- Links a contactor's magnet to its contacts. It moves down 4.5 mm, 500,000 times, against 16.4 N when closed.
- Heights count from the armature's back, widths from the centre line.
- Armature: 13 to 13.5 mm thick. A 4 × 0.8 mm key, with a 6 mm head, enters from the side at −3.
- Return springs below, at ±13: 5.5 mm outside, 0.45 mm wire.
- Case: walls at ±19.5, upper guides at ±20.35, ceiling at +2.
- Bridges at ±5 and ±15: 4.6 × 1.2 mm, 1.85 mm hole, underside at 14.1. On each, a spring 3.4 mm outside, 0.3 mm wire, 6.2 mm long, 2.7 mm shut. Both load from the front.
- Phase barriers, 2.3 mm thick, end 1.25 mm from the mid-plane.
- Signal slider's claw: slot 10.1 mm wide, 26.4 to 28.5 high; mouth 6.1 mm.
- An interlock fluke, 9 mm down, reaches in to 18 mm from either side.
- Humid, arcs nearby.
- 100,000 a year.

The running fit is only 0.25 mm a side and the air is sometimes humid. Nylon would swell into that gap, so I mould the carrier in glass-filled, flame-retardant PBT.

A base 38.5 mm wide runs between the case's walls, and guides 40.2 mm wide steady the top. Two cheeks reach 6 mm down beside the armature and take the key, which enters through openings in the shoes.

The bridges sit in four separate frames, 7 mm wide. Only a 2 mm web joins them, so the phase barriers can stand in the 3 mm grooves between.

In each window a 1.6 mm post goes through the bridge, and a peg above centres the spring. They stand 2.85 mm apart, so the spring slides in when pressed shut to 2.7 mm. It goes solid while the bridge is still 0.2 mm on its post, so the bridge can't escape.

Shoes reach 8 mm down on both sides, about 1 mm above the fluke, so one part serves either side of the interlock. A T-head, 9.4 mm wide on a 5.4 mm neck, takes the claw.

The part in CadQuery (millimetres):

```python
"""Carrier. Carries the armature and four bridges."""

import cadquery as cq

DRAFT, WALL = 0.5, 2
PLAY = 0.25
MOUTH_PLAY = 0.35
SEAT = 0.05
LANES = (-15, -5, 5, 15)
MIDDLE = (0,)
HEAD_Z = 75.5
NOTCH_Z = 72
ROOM_W = 39
CEILING_Z = 52.5
STRIP_Z = 60
TONGUE_W = 4.6
GAP = 3
CORE_T = 13
YOKE = 6
STACK_PLAY = 0.5
CARRIER_Z = CEILING_Z - WALL
KEY_W = 4
KEY_T = 0.8
SADDLE_T = 1.3
SADDLE_D = 5
SADDLE_W = CORE_T + STACK_PLAY + 2 * SADDLE_T
FLANGE_T = 1.4
EAR_Z = (34.7, 43.5)
FRAME_W, FRAME_D, FRAME_T, PLATE_D, POST = 7, 3, 1, 1, 1.6
CARRIER_W, GUIDES_W, BASE_W, BASE_D, SHOE_H, KEY_WAY = LANES[-1] - LANES[0] + FRAME_W, 40.2, ROOM_W - 2 * PLAY, 7, 8, (6.5, 1.6)
MAIN_TIP_H = 0.8
MAIN_BRIDGE_T = 1.2
TEE_NECK = 5.4
TEE_W = 9.4
TEE_Z = (77.2, 79)
LEAD_IN = 0.6
RETURN_X = 13
RETURN_SPRING = (0.45, 5.5, 10, 20.6, CARRIER_Z - EAR_Z[0] - FLANGE_T)
MAIN_SPRING = (0.3, 3.4, 6, 10.1, 6.2)
MAIN_BRIDGE_Z = STRIP_Z + 2 * MAIN_TIP_H + GAP


def pair(x):
    return -x, x


def along_y(xs, width, heights, depth, angle=DRAFT, zero=0):
    """A drafted pad or pocket at each x, extruded from the middle plane to the depth."""
    return (
        cq.Workplane("XZ")
        .pushPoints([(x, sum(heights) / 2 - zero) for x in xs])
        .rect(width, heights[1] - heights[0])
        .extrude(depth, taper=angle)
    )


def pins(xs, z, d, length):
    return (
        cq.Workplane("XY", origin=(0, 0, z))
        .pushPoints([(x, 0) for x in xs])
        .circle(d / 2)
        .extrude(length)
    )


def bridge_windows(lanes, sill, lintel, bridge_t, spring):
    """A frame in each lane. A post stands through the bridge into its spring, which goes solid before the bridge can leave it;
    a peg fills the spring's other end. Between the two the shut spring just passes."""
    wire, outer, coils = spring[:3]
    peg = bridge_t - MOUTH_PLAY
    post = lintel - sill - peg - (coils + 3) * wire - 3 * SEAT  # the spring's closed ends are not ground
    frames = along_y(lanes, FRAME_W, (sill - FRAME_T, lintel + FRAME_T), FRAME_D)
    windows = along_y(lanes, TONGUE_W + PLAY, (sill, lintel), FRAME_D, angle=0)
    posts = pins(lanes, sill, POST, post)
    pegs = pins(lanes, lintel - peg, outer - 2 * wire - PLAY, peg)
    return frames, windows, posts, pegs


sill = MAIN_BRIDGE_Z - CARRIER_Z
lintel, top = sill + MAIN_BRIDGE_T + MAIN_SPRING[4], HEAD_Z - 2 * PLAY - CARRIER_Z
groove = LANES[1] - LANES[0] - FRAME_W
frames, windows, posts, pegs = bridge_windows(LANES, sill, lintel, MAIN_BRIDGE_T, MAIN_SPRING)

carrier = (
    along_y(MIDDLE, BASE_W, (0, WALL), BASE_D)
    .union(along_y(pair((SADDLE_W - SADDLE_T) / 2), SADDLE_T, (-YOKE, WALL / 2), SADDLE_D))
    # shoes that run on the room's walls and work the interlock, and the upper guides
    .union(along_y(pair((BASE_W - WALL) / 2), WALL, (-SHOE_H, WALL / 2), BASE_D))
    .union(along_y(pair((GUIDES_W - WALL) / 2), WALL, (NOTCH_Z - WALL - CARRIER_Z, top), FRAME_D))
    # only this web crosses the barriers between the poles, which stand in the grooves between the frames
    .union(along_y(MIDDLE, CARRIER_W, (0, top), PLATE_D))
    .union(along_y(LANES, FRAME_W, (lintel, top), FRAME_D))
    .union(frames)
    .cut(windows)
)

# T-head, astride the middle barrier
carrier = carrier.union(along_y(MIDDLE, TEE_NECK - 1, (NOTCH_Z + 1, TEE_Z[1]), PLATE_D, zero=CARRIER_Z))
for width, heights in (TEE_NECK, (NOTCH_Z + 1, TEE_Z[1])), (TEE_W, TEE_Z):
    carrier = carrier.union(
        along_y(pair((width + groove) / 4), (width - groove) / 2, heights, FRAME_D, zero=CARRIER_Z)
    )
tee_top = TEE_Z[1] - CARRIER_Z
carrier = carrier.edges(
    cq.selectors.BoxSelector(
        (-TEE_W / 2, -FRAME_D - 0.1, tee_top - 0.1),
        (TEE_W / 2, -FRAME_D + 0.1, tee_top + 0.1),
    )
).chamfer(LEAD_IN)

carrier = (
    carrier.mirror("XZ", union=True)
    .union(posts)
    .union(pegs)
    .union(pins(pair(RETURN_X), -WALL, RETURN_SPRING[1] - 2 * (RETURN_SPRING[0] + PLAY), WALL + 1))
)

key_plane = cq.Workplane("XY", origin=(0, 0, -YOKE / 2))
carrier = carrier.cut(key_plane.box(SADDLE_W, KEY_W + PLAY, KEY_T + PLAY))
# the retainer's way in
carrier = carrier.cut(
    key_plane.pushPoints([(x, 0) for x in pair((BASE_W - WALL) / 2)]).box(2 * WALL, *KEY_WAY)
)

result = carrier
```
